A pH electrode travels on the side of its meter and is lifted out upward with one hand. This part carries it, and must itself slide off upward.

Datum: the electrode's axis; x away from the meter, y to its back, z up from its foot; mm.
- Meter's side: x −9 at its widest, −9.3 at y 1.5. T-slot centred at y 1.5, closed at z 176, lips ending at z 196; neck 3.4, 8 wide behind 1.6 thick lips, 3.2 deep overall, widening upward 0.6° a side. Dimple 0.8 deep at y 1.5, z 160.
- Electrode: shaft 12 across; above z 173.5 a handle 14 square, corners 3.4. An 8.4 wide rib on its +x side must stay free.
- Handle's beads at z 194: tips at y 8.15 and −7.35.
- Load: 15 N down on the electrode.
- Rain, 0 to 40 °C; 20,000 yearly.

Two clicks and a slide in one piece call for a springy moulding, so it is ABS, pulled along the electrode's axis. The finger's hole and the tongue's bead lie across that pull, so the mould needs a side core for each.

The body is a channel open on its outer side, which leaves the handle's rib free. The pocket is 14.3 mm square with a flared mouth. It ends in a shelf at z 173.5 that catches the handle's corners, and a cone leads the shaft into a 12.4 mm seat below.

The T-rail has 0.1 mm of play and stands on the slot's closed end, which takes the 15 N; the lips keep it from tilting. Below it, two slits free a tongue about 7 mm wide and 1.5 mm thick. Its bead springs into the dimple; the bead sits 10 mm from the root, so the strain is about 1.5 × 1.5 × 0.8 / 10² = 1.8%.

A slit in the rear cheek frees a longer finger, from z 178.5 to the top. Its 2.7 mm hole takes the handle's larger bead, and the long lever keeps the release light.

The part in build123d (millimetres):

```python
"""Holder. A channel round the electrode's axis, with a shelf and a spring finger for the handle, and a T-rail at its back."""

import math
from build123d import *

HEAD = 38.5
FLANK = 40  # the slope of every detent bead
PROBE_X, PROBE_Y, PROBE_Z = 47.5, 16, 48  # the tip of the parked electrode, from the meter's middle, front and foot; HEAD (the meter's side), SLOT_... and CLICKS count from there too
HOLDER_TOP, HOLDER_LOW, HOLDER_REACH, HOLDER_W, LEDGE_LOW = 200, 157.5, 4.6, 17.8, 170
HOLDER_BACK = HEAD + 0.1 - PROBE_X
CHEEK_LEAN = 3  # of the cheeks' free edges, along which the mould shuts
SEAT_D, SEAT_LOW = 12.4, 167  # electrode 12 hole
SLOT_LOW = 176
SLOT_Y = 17.5
SLOT_BACK = 35
SLOT_LIP = 36.6
SLOT_W = 8
SLOT_NECK = 3.4
CLICKS = [Pos(s * 38.2, SLOT_Y, 160) * Rot(0, 90 * s, 0) for s in (1, -1)]  # where the holder's spring tongue clicks into the case
TONGUE_W, CLICK_DEEP = 7, 0.8
CLIP_Z, CLIP_LOW, CLIP_X, CLIP_HOLE = 194, 178.5, -3, 2.7  # a spring finger in the rear cheek, whose hole takes the handle's bead
HANDLE_W = 14
HANDLE_LOW = 125.5
LEDGE_Z = PROBE_Z + HANDLE_LOW  # the holder's shelf, on which the handle rests
DOWN = (Align.CENTER, Align.CENTER, Align.MAX)


def facing(y):
    """A sketch plane at depth y that looks to the front."""
    return Plane.XZ.offset(-y)


def turned(profile):
    """A half section (r, z) turned about z."""
    with BuildPart() as part:
        with BuildSketch(Plane.XZ):
            Polygon(*profile, align=None)
        revolve(axis=Axis.Z)
    return part.part


def bead(height):
    """A detent bead on a short root, with its tip at the origin, pointing to +z."""
    r = 0.5 + height / math.tan(math.radians(FLANK))
    return turned([(0, 0), (0.5, 0), (r, -height), (r, -height - 1), (0, -height - 1)])


def tee(z, play=0):
    """The T-slot's section at height z; it widens upward, for the mould."""
    grow = (z - SLOT_LOW) * math.tan(math.radians(0.6)) - play
    neck, wide = SLOT_NECK / 2 + grow, SLOT_W / 2 + grow
    half = [(HEAD + 1, neck), (SLOT_LIP + grow, neck), (SLOT_LIP + grow, wide), (SLOT_BACK - grow, wide)]
    return Face(Wire.make_polygon([(x, SLOT_Y + y, z) for x, y in half] + [(x, SLOT_Y - y, z) for x, y in half[::-1]]))


def holder_pocket():
    """The handle's room, with a lead-in at its mouth and a cone down into the seat."""
    with BuildPart() as pocket:
        for z, taper in ((LEDGE_Z, -0.55), (HOLDER_TOP - 1.5, -30)):
            with BuildSketch(Plane.XY.offset(z)):
                RectangleRounded(HANDLE_W + 0.3, HANDLE_W + 0.3, 3.5)
            extrude(amount=HOLDER_TOP - z + 1, taper=taper)
        with Locations((0, 0, LEDGE_Z)):
            Cone(SEAT_D / 2, HANDLE_W / 2 + 0.1, 1.3, align=DOWN)
    return pocket.part


def holder_profile():
    """The holder as seen from the front."""
    reach = HOLDER_REACH + (HOLDER_TOP - LEDGE_Z) * math.tan(math.radians(CHEEK_LEAN))
    with BuildPart() as profile:
        with BuildSketch(Plane.XZ):
            with BuildLine():
                FilletPolyline((HOLDER_BACK - 1, HOLDER_TOP + 0.1), (reach, HOLDER_TOP + 0.1), (HOLDER_REACH, LEDGE_Z - 0.5), (HOLDER_BACK + 2.4, HOLDER_LOW + 0.5),
                               (HOLDER_BACK - 1, HOLDER_LOW + 0.5), radius=[0, 4, 2, 2, 0], close=True)
            make_face()
        extrude(amount=HOLDER_W, both=True)
    return profile.part


def finger_openings():
    """The slit that frees the rear cheek's finger, and the finger's hole."""
    with BuildPart() as openings:
        with BuildSketch(facing(HOLDER_W / 2 + 1)):
            Polygon((CLIP_X, CLIP_LOW), (CLIP_X + 0.25, HOLDER_TOP + 1), (CLIP_X - 1.45, HOLDER_TOP + 1), (CLIP_X - 1.2, CLIP_LOW), align=None)
            with Locations((0, CLIP_Z)):
                Circle(CLIP_HOLE / 2)
        extrude(amount=3.5)
    return openings.part


with BuildPart() as holder:
    with BuildSketch(Plane.XY.offset(HOLDER_TOP)) as plan:
        with Locations((HOLDER_BACK, 0)):
            Rectangle(HANDLE_W + 4, HOLDER_W, align=(Align.MIN, Align.CENTER))
        fillet(plan.vertices().group_by(Axis.X)[0], 2)
        fillet(plan.vertices().group_by(Axis.X)[-1], 5.5)
    extrude(amount=HOLDER_LOW - HOLDER_TOP, taper=0.55)
    add(holder_profile(), mode=Mode.INTERSECT)
    with BuildSketch(Plane.YZ):
        with Locations((0, HOLDER_LOW + 0.5)):
            RectangleRounded(HOLDER_W - 0.2, 100, 6, align=(Align.CENTER, Align.MIN))
        with Locations((0, LEDGE_Z - 4)):
            Rectangle(HOLDER_W + 1, 100, align=(Align.CENTER, Align.MIN))
    extrude(amount=HOLDER_W, both=True, mode=Mode.INTERSECT)
    add([holder_pocket(), finger_openings()], mode=Mode.SUBTRACT)
    with BuildSketch(Plane.XY.offset(LEDGE_Z)):
        Circle(SEAT_D / 2)
    extrude(amount=HOLDER_LOW - LEDGE_Z, taper=-0.55, mode=Mode.SUBTRACT)
    with BuildSketch(Plane.XY.offset(SEAT_LOW)):  # cored out below the shelf
        RectangleRounded(SEAT_D + 0.3, HANDLE_W, 2.5)
    extrude(amount=HOLDER_LOW - LEDGE_Z, taper=-0.55, mode=Mode.SUBTRACT)
    with BuildSketch(facing(SLOT_Y - PROBE_Y)):  # the tongue is thinned to 1.5 and has room to bend toward the shaft
        Polygon((HOLDER_BACK + 1.85, LEDGE_LOW), (HOLDER_BACK + 1.72, HOLDER_LOW), (0, HOLDER_LOW), (0, LEDGE_LOW), align=None)
    extrude(amount=TONGUE_W / 2 + 0.6, both=True, mode=Mode.SUBTRACT)
    with Locations((-PROBE_X, -PROBE_Y)):
        add(Solid.make_loft([tee(z, 0.1).outer_wire() for z in (SLOT_LOW, HOLDER_TOP)]))
        add(CLICKS[0] * Rot(180, 0, 0) * Pos(0, 0, CLICK_DEEP) * bead(CLICK_DEEP + 0.15))
    with BuildSketch(Plane.YZ):  # two slits free the tongue
        with Locations([(SLOT_Y - PROBE_Y + s * (TONGUE_W + 1.2) / 2, LEDGE_LOW) for s in (1, -1)]):
            Trapezoid(1.6, 20, 89.4, align=(Align.CENTER, Align.MAX))
    extrude(amount=HOLDER_BACK, mode=Mode.SUBTRACT)

result = holder.part
```
